Air leaves a robot vacuum's dust container through a window in its back wall, and enters a duct through a matching window in the bay. This part seals the joint.
- Both windows: x −70 to −8, z 26.5 to 35 (mm, from the body's centreline and the floor).
- Container: underside z 22; its back wall is flat from x −79 inward, and the gasket is glued to it.
- Gap between the two walls at the windows: 2.1 mm, both leaning 0.6 degrees.
- The container is lifted out and dropped in by hand every few days, and must not jam.
- Suction: up to 8,000 Pa, with fine dust.
- 100,000 a year.

The gap varies with two large plastic walls, so the seal has to be soft: foam, 3 mm thick, squeezed to 2.1 mm. That is 30 percent, enough to follow the walls, while the container still goes in by hand. The lean helps, because the squeeze grows on the way down: 40 mm up, it is only about 0.5 mm.

The shape is flat, so it is die cut from sheet. The hole matches the window, 62 × 8.5 mm, and doesn't narrow the air's way. The foam is 6 mm wide at the top and sides, which keeps it on the flat part of the wall. Below, it is only 4 mm wide, so that its edge stays 0.5 mm above the container's underside and isn't caught as it is set down.

CAD program (FreeCAD, mm):

```python
"""Outlet gasket, drawn lying flat: x counts from the body's centreline, y is the height above the floor, and z runs through the foam."""

import FreeCAD as App
import Part
from FreeCAD import Vector

AIR_WINDOW = (-70, -8, 26.5, 35)
FOAM = 3  # thickness when free; squeezed to 2.1 in place


def rect(x0, x1, y0, y1, r, grow=0):
    size = (x1 - x0 + 2 * grow, y1 - y0 + 2 * grow)
    box = Part.makeBox(*size, FOAM, Vector(x0 - grow, y0 - grow, 0))
    corners = [e for e in box.Edges if e.BoundBox.ZLength > FOAM / 2]
    return box.makeFillet(r + grow, corners)


def make_outlet_gasket():
    x0, x1, z0, z1 = AIR_WINDOW
    return rect(x0, x1, z0 + 2, z1, 1, grow=6).cut(rect(*AIR_WINDOW, 1))


result = make_outlet_gasket()
Part.show(result)
```
